This plate ties together the stage ends of the two barrels of a pair of opera glasses and carries the front end of the focus spindle. Take the midpoint between the barrel axes as datum.

- Barrels: axes at x = ±31 mm. Each end face is 32.5 mm across and tapped M30 x 0.5. A pearl sleeve, 35 mm across, surrounds it.
- Objective cells: 35.5 mm flanges on the stage side. Their M30 x 0.5 spigots are 5.5 mm long, pass through the plate and need at least 3.5 mm in the barrel.
- Spindle pivot: 6 mm above the datum, with a 6.45 mm journal and a 10 mm head on the stage side. It must be held rigidly.
- A 9 mm thrust washer turns against the barrel side.

At the end of focus travel the washer pushes with 210 N towards the stage. The plate is in plain view, indoors. We need 1,000 a year.

The plate has to be flat, stiff and handsome, with three accurate holes. I cut it by laser from 1.5 mm hard-rolled C260 brass, then bore the holes in one set-up and nickel plate it. The cells keep 4 mm of thread in the barrels.

The 30.1 mm holes clear the spigots. The 36 mm loops stand just outside flanges and sleeves, so the plate's edge frames them. The pivot is soft soldered in a 6.5 mm hole; brazing heat would soften the brass.

The 210 N bends the plate between the two flanges, 26.5 mm apart: 210 x 26.5/8 = 700 N mm. Beside the hole the 11.5 mm boss leaves 5 mm of metal, so the stress is about 370 MPa, against some 430 MPa at yield. That ignores the help of the soldered pivot. The arms are hollowed to 15 mm radius below and 50 mm above, and widen from the boss to the loops.

CAD program (FreeCAD, mm):

```python
"""Front bridge. The origin is midway between the barrel axes, on the barrel side; y points down, z to the stage."""

import FreeCAD as App
import Part
from FreeCAD import Vector
from math import acos, atan2, cos, sin

GAP = 0.1  # clearance of the spigot holes, on the diameter
EYE_CENTRES = 62
ARCH = 6
BRIDGE_T = 1.5
BARRELS, SPINDLE = [(EYE_CENTRES / 2, 0), (-EYE_CENTRES / 2, 0)], (0, -ARCH)
FRONT_LOOP_D = 36
BOSS_D = 11.5
UNDER_R = 15
OVER_R = 50  # upper edge of the arms
CELL_THREAD = 30
JOURNAL_D = 6.5


def bridge_outline(loop_d, boss_d, under_r, over_r):
    """Two loops and the raised centre boss, joined by arms that are hollowed with these radii."""
    loop, middle = Vector(*BARRELS[0], 0), Vector(*SPINDLE, 0)
    arm = loop - middle
    hollows = []
    for side, r in ((1, under_r), (-1, over_r)):
        a, b = boss_d / 2 + r, loop_d / 2 + r
        angle = acos((a**2 + arm.Length**2 - b**2) / (2 * a * arm.Length))
        direction = atan2(arm.y, arm.x) + side * angle
        hollow = middle + Vector(cos(direction), sin(direction), 0) * a
        start, end = hollow + (middle - hollow) * (r / a), hollow + (loop - hollow) * (r / b)
        halfway = hollow + ((start + end) * 0.5 - hollow).normalize() * r
        hollows.append((start, halfway, end))
    (start_1, halfway_1, end_1), (start_2, halfway_2, end_2) = hollows
    tip = loop + Vector(loop_d / 2, 0, 0)

    def opposite(v):
        return Vector(-v.x, v.y, 0)

    arcs = [
        Part.Arc(start_1, halfway_1, end_1),
        Part.Arc(end_1, tip, end_2),
        Part.Arc(end_2, halfway_2, start_2),
        Part.Arc(start_2, middle - Vector(0, boss_d / 2, 0), opposite(start_2)),
        Part.Arc(opposite(start_2), opposite(halfway_2), opposite(end_2)),
        Part.Arc(opposite(end_2), opposite(tip), opposite(end_1)),
        Part.Arc(opposite(end_1), opposite(halfway_1), opposite(start_1)),
        Part.Arc(opposite(start_1), middle + Vector(0, boss_d / 2, 0), start_1),
    ]
    return Part.Wire([arc.toShape() for arc in arcs])


outline = bridge_outline(FRONT_LOOP_D, BOSS_D, UNDER_R, OVER_R)
bridge = Part.Face(outline).extrude(Vector(0, 0, BRIDGE_T))
holes = [Part.makeCylinder((CELL_THREAD + GAP) / 2, BRIDGE_T, Vector(x, y, 0)) for x, y in BARRELS]
holes.append(Part.makeCylinder(JOURNAL_D / 2, BRIDGE_T, Vector(*SPINDLE, 0)))

result = bridge.cut(holes)
Part.show(result)
```
